If a doll stroller's main lock is left open, this catch must stop the frame from folding. It turns on a 4 mm rivet through the 11 mm rear leg; take that rivet as datum, with x forward across the leg and y up it. Open, the main hinge's tail has its lower corner at x 24, y 31, and its underside slopes forward and down at 22.5 degrees. In folding it comes down with an estimated 150 N. A leaf spring 0.15 mm thick, wrapped round the leg and 11.5 mm wide, pushes the catch forward. An adult pulls it back by 35 degrees to let the hinge pass. Two per stroller make 200,000 a year.

The catch has to stand firm under the hinge yet swing away by hand. Its nose reaches 38.5 mm from the rivet. The tail's sloping underside turns the catch forward, which holds its back wall against the leg. It waits about 2 mm under the tail.

The body is a hollow triangle in PP, 16 mm wide, that straddles the leg. Its inner room is a wedge: the back wall rests on the leg when the catch is forward, and a land at the nose stops on it after 35 degrees. Below the land, the nose wall is set back to leave room for the spring. The heel stands out behind the leg for the adult's finger.

With the leg's reaction the rivet carries about 190 N, and two cheeks of about 2 mm bear on it at 190 / (2 x 4 x 2) = 12 MPa. Two slides, from above and below, meet over the rivet to form the room.

The model, in OpenSCAD:

```openscad
/*
Safety catch. x across the rear leg and y up it. Its spring swings it forward, where its nose lies under the main hinge's tail and blocks the fold.
It is held back by hand until the handles have swung 90 degrees; from there the handle tube pushes it back.
*/

$fn = 96;

TUBE = 11;
HOLE = 4.2;
PLAY = 0.2;  // between neighbours on one rivet; the riveter stops at a set height, so that the pivots stay free
DRAFT = 1;
CORE_DRAFT = 0.5;
CHEEK = 8;
// guard ring round a rivet head
RING = 12;
RING_BORE = 8.6;
RING_HIGH = 1;
CATCH_R = 7;
CATCH_HEEL = [-8.5, 33];
CATCH_NOSE = 38.5;
NOSE_ANGLE = 43;
CATCH_SWING = 35;
STRIP = 0.15;
CLIP = 5.6;
CATCH_GAP = CLIP + STRIP + PLAY;
R = TUBE / 2;
eps = 0.01;

// A point turned about the origin.
function turn(x, y, angle) =
    [x * cos(angle) - y * sin(angle), x * sin(angle) + y * cos(angle)];

// Points along an arc.
function arc(center, radius, start, size, steps = 36) =
    [for (i = [0 : steps]) center + turn(radius, 0, start + size * i / steps)];

// A convex outline raised from z = 0, narrowing by the draft.
module drafted(height) {
    hull() {
        linear_extrude(2 * eps, center = true) children();
        linear_extrude(height) offset(delta = -height * tan(DRAFT)) children();
    }
}

// Boss on a cheek, with a ring that guards the rivet's head.
module rivet_seat(ring = RING) {
    high = CHEEK / 2 + RING_HIGH;
    translate([0, 0, CHEEK / 2])
        difference() {
            drafted(high) circle(d = ring);
            cylinder(d = RING_BORE, h = 2 * high + 2 * eps, center = true);
        }
}

// The room between two cheeks, which widens from a point toward a heading.
module gap(start, heading, half) {
    length = 80;
    end = half + length * tan(CORE_DRAFT);
    translate([start[0], start[1], 0])
        rotate([90, 0, heading])
            linear_extrude(130, center = true)
                polygon([[0, -half], [length, -end], [length, end], [0, half]]);
}

CATCH_AXIS = 90 - CATCH_SWING / 2;

// The wedge in which the rear leg swings, between the back wall and the nose wall, and the opening below it.
// The nose wall is set back for the spring, up to a land at its tip that stops on the leg.
module catch_rooms() {
    land = R + 0.05;
    rise = 3;
    back = [for (x = [70, rise]) turn(x, land, CATCH_SWING / 2)];
    nose = [
        for (p = [[rise, CATCH_GAP], [CATCH_NOSE - 6, CATCH_GAP], [CATCH_NOSE - 4, land], [70, land]])
            turn(p[0], -p[1], -CATCH_SWING / 2)
    ];
    root = [back[1][0], 0];
    rotate(CATCH_AXIS) {
        intersection() {
            linear_extrude(2 * CHEEK, center = true)
                polygon(concat(back, [[0, 0]], nose));
            gap(root - [eps, 0], 0, CATCH_GAP);
        }
        gap(root, 180, CATCH_GAP);
    }
}

module outline() {
    foot = arc([0, 0], CATCH_R, 187, 180 - 7 - CATCH_SWING);
    nose = arc([0, 0], CATCH_NOSE, NOSE_ANGLE, 4);
    heel = arc(CATCH_HEEL, 3, 79, 108);
    polygon(concat(foot, nose, heel));
}

// Recesses in the outside of a cheek, at the heel.
module heel_recesses() {
    translate([CATCH_HEEL[0], CATCH_HEEL[1], CHEEK])
        mirror([0, 0, 1]) {
            drafted(CHEEK / 2) circle(1.4);
            drafted(CHEEK / 2)
                polygon([[1.5, -3.5], [-1, -3.5], [0.3, -16], [1.5, -16]]);
        }
}

module catch() {
    difference() {
        for (side = [0, 1])
            mirror([0, 0, side]) {
                difference() {
                    drafted(CHEEK) outline();
                    heel_recesses();
                }
                rivet_seat(ring = RING - 1);
            }
        catch_rooms();
        cylinder(d = HOLE, h = 2 * (CHEEK + RING_HIGH + eps), center = true);
    }
}

catch();
```
